An eight-channel pipette holds its tips by friction on tapered cones. This plate slides down the cones and strips them. Datum: centre of the plate's top face at rest, X along the row, Z up.

- Eight cones pass through, 9 mm apart along X. They are 5.7 mm across at Z 0 and get thinner downward.
- The tips' upper rims are at Z −4.4, 5.2 mm inside and 7 mm outside.
- At rest the plate stops against the housing's rim, about 75 × 22 mm, and should finish flush with it.
- Two 4 mm rods end on the top face at X 0, Y ±7.5, with M2.5 threads. Nothing may stand out below the plate there.
- Travel: 5 mm down.
- Each tip takes 7 N to loosen, but the drive can spare only 21 N for tips at any moment.
- Autoclaved at 121 °C.
- 200 a year.

Eight tips at once would take 56 N, and 21 N is allowed. So the underside is stepped: 3.6 mm thick in the middle and 0.4 mm thinner for each pair outward, down to 2.4 mm. The middle pair is met after 0.8 mm of travel and the outer pair after 2.0 mm, which leaves 3 mm to push it. One pair takes 14 N, and there is room for a third tip that lets go late.

I mill it from 6061-T6, then tumble and anodise it. The steps are straight cuts across the plate.

The holes are 6.1 mm. They clear the cones by about 0.2 mm a side at rest and by more on the way down, and still overlap each tip's rim by 0.45 mm all round.

The outline follows the housing's rim. The two M2.5 screws are countersunk from below, so that nothing stands out there.

CAD program (CadQuery, mm):

```python
"""Ejector. Its underside rises in steps from the middle, so that it loosens the tips pair by pair."""

import cadquery as cq

CLEAR = {2.5: 2.9, 3: 3.4, 4: 4.5, 8: 9}
WELL = 9
MODULE_W = 80
MODULE_T = 24
CHANNELS = 8
STAY_Y = 7.5
EJECTOR_T = 3.6
EJECTOR_STEP = 0.4


def module_mouth(swell=0.6):
    w, t = (MODULE_W - 5) / 2, (MODULE_T - 2) / 2
    half = [(w, t), (15, t), (10, t + swell), (-10, t + swell), (-15, t), (-w, t)]
    points = half + [(-x, -y) for x, y in half]
    return cq.Sketch().polygon(points + points[:1]).vertices().fillet(7)


part = cq.Workplane("XY").placeSketch(module_mouth()).extrude(-EJECTOR_T)

for k in range(1, CHANNELS // 2):
    x = k * WELL + MODULE_W / 2
    step = (
        cq.Workplane("XY", origin=(0, 0, -EJECTOR_T))
        .pushPoints([(x, 0), (-x, 0)])
        .box(MODULE_W, MODULE_W, k * EJECTOR_STEP, centered=(True, True, False))
    )
    part = part.cut(step)

part = part.faces(">Z").workplane(origin=(0, 0, 0)).rarray(WELL, 1, CHANNELS, 1).hole(6.1)

# A hole with a countersink of 90 degrees.
part = (
    part.faces("<Z")
    .workplane(origin=(0, 0, -EJECTOR_T))
    .pushPoints([(0, -STAY_Y), (0, STAY_Y)])
    .cskHole(CLEAR[2.5], 2.24 * 2.5, 90)
)

result = part
```
